Half of a drone's propeller blades are of this hand, for rotors that turn anticlockwise seen from above; the other half are mirror images and must be easy to tell apart. The blade swings freely on a pivot 5.5 mm from the rotor axis, opposite a second one. The pivot is 2.8 mm across, with 3.9 mm between its seat and a head 5.4 mm wide. The nearest body wall is 64 mm from the rotor axis. Two blades together lift 0.28 N in hover at about 7,100 rpm and 0.53 N at 9,900 rpm. They will strike walls and hedges. Production needs 800,000 a year.

Strikes call for a tough plastic, so the blade is moulded in PA6. Its tip is 50.5 mm from the pivot, which makes a 112 mm rotor and leaves 8 mm to the body.

At full speed the blade pulls with 0.6 g x 26 mm x (1,037 rad/s)² = 17 N and straightens itself. The hub is 6.4 mm across and 3.7 mm high, so the pivot presses on it with only 17 / (2.8 x 3.7) = 1.6 MPa. A 3.0 mm bore and 0.2 mm under the head let it swing freely.

The blade is about 15 mm wide at its broadest and 5 mm at the tip. Pitch falls from 17° to 11° because the outer part meets the air faster. Thickness falls from 1.3 mm near the hub to 0.8 mm at the tip, which keeps the pull low, and the edges are a blunt 0.5 mm. One pip near the hub marks the hand.

CAD program (CadQuery, mm):

```python
"""Blade A. The pivot is the z axis, 5.5 mm from the rotor axis, with its seat on z = 0; x points to the tip."""

import math
import cadquery as cq

PIP_D, PIP_H, PIP_PITCH = 1.4, 0.25, 2.6
HUB_D = 6.4
HUB_H = 3.7
COLLAR_D, COLLAR_H = 7.8, 0.2
SHOULDER_D = 2.8
BLADE = [                                   # distance from the pivot, leading and trailing edge, height of the leading edge, pitch angle, thickness
    (1.5, 2.2, -2.2, 2.6, 4, 1.5), (6.4, 5.2, -4.2, 3.2, 10, 1.3), (11.3, 7.3, -6.4, 3.9, 15, 1.15), (16.2, 7.7, -7.4, 4.4, 17, 1.05),
    (21.1, 7.5, -7.6, 4.6, 17, 1.0), (26, 7.0, -7.3, 4.6, 16, 0.95), (30.9, 6.3, -6.8, 4.6, 15, 0.9), (35.8, 5.4, -6.0, 4.5, 14, 0.9),
    (40.7, 4.5, -5.0, 4.4, 13, 0.85), (45.6, 3.5, -3.8, 4.3, 12, 0.8), (50.5, 2.4, -2.5, 4.2, 11, 0.8)]
BLADE_EDGE, CAMBER = 0.5, 0.03


def tan(degrees):
    return math.tan(math.radians(degrees))


def pips(count, x, y, z):
    """A row of pips on a face that lies at z."""
    radius, height = PIP_D / 2 + 0.1, PIP_H + 0.5
    pip = cq.Solid.makeCone(radius, radius - height * tan(10), height)
    return cq.Workplane("XY", origin=(x, y, z - 0.5)).rarray(1, PIP_PITCH, 1, count).eachpoint(pip)


def bow(start, middle, end):
    return cq.Edge.makeBezier([start, middle * 2 - (start + end) * 0.5, end])


def camber_line(row):
    """Leading edge, middle and trailing edge of a blade section."""
    x, lead, trail, z, pitch, _ = row
    drop = (lead - trail) * tan(pitch)
    return (cq.Vector(x, lead, z),
            cq.Vector(x, (lead + trail) / 2, z - drop / 2 + CAMBER * (lead - trail)),
            cq.Vector(x, trail, z - drop))


def blade_section(row):
    lead, middle, trail = camber_line(row)
    edge, half = cq.Vector(0, 0, BLADE_EDGE / 2), cq.Vector(0, 0, row[5] / 2)
    return cq.Wire.assembleEdges([
        bow(lead + edge, middle + half, trail + edge), cq.Edge.makeLine(trail + edge, trail - edge),
        bow(trail - edge, middle - half, lead - edge), cq.Edge.makeLine(lead - edge, lead + edge)])


def plain_blade():
    """It turns anticlockwise, seen from above."""
    blade = cq.Workplane(obj=cq.Solid.makeLoft([blade_section(row) for row in BLADE]))
    tip = BLADE[-1]
    for y, angle in ((tip[1], 55), (tip[2], -55)):          # corners of the tip
        corner = cq.Workplane("XY").box(0.8, 5, 10).rotate((0, 0, 0), (0, 0, 1), angle)
        blade = blade.cut(corner.translate((tip[0], y, 0)))
    root = cq.Solid.makeLoft([blade_section((x, lead - 0.3, trail + 0.3, z + COLLAR_H, *more))
                              for x, lead, trail, z, *more in BLADE[:2]])
    collar = cq.Workplane("XY").circle(COLLAR_D / 2).extrude(HUB_H + 1).intersect(cq.Workplane(obj=root))
    hub = cq.Workplane("XY").circle(HUB_D / 2).extrude(HUB_H).faces(">Z").edges().fillet(0.3)
    bore = cq.Workplane("XY", origin=(0, 0, -1)).circle(SHOULDER_D / 2 + 0.1).extrude(HUB_H + 2)
    return blade.union(collar).union(hub).cut(bore)


count = 1

middle = camber_line(BLADE[1])[1]
result = plain_blade().union(pips(count, middle.x + 1, middle.y, middle.z + BLADE[1][5] / 2 + 0.2))
```
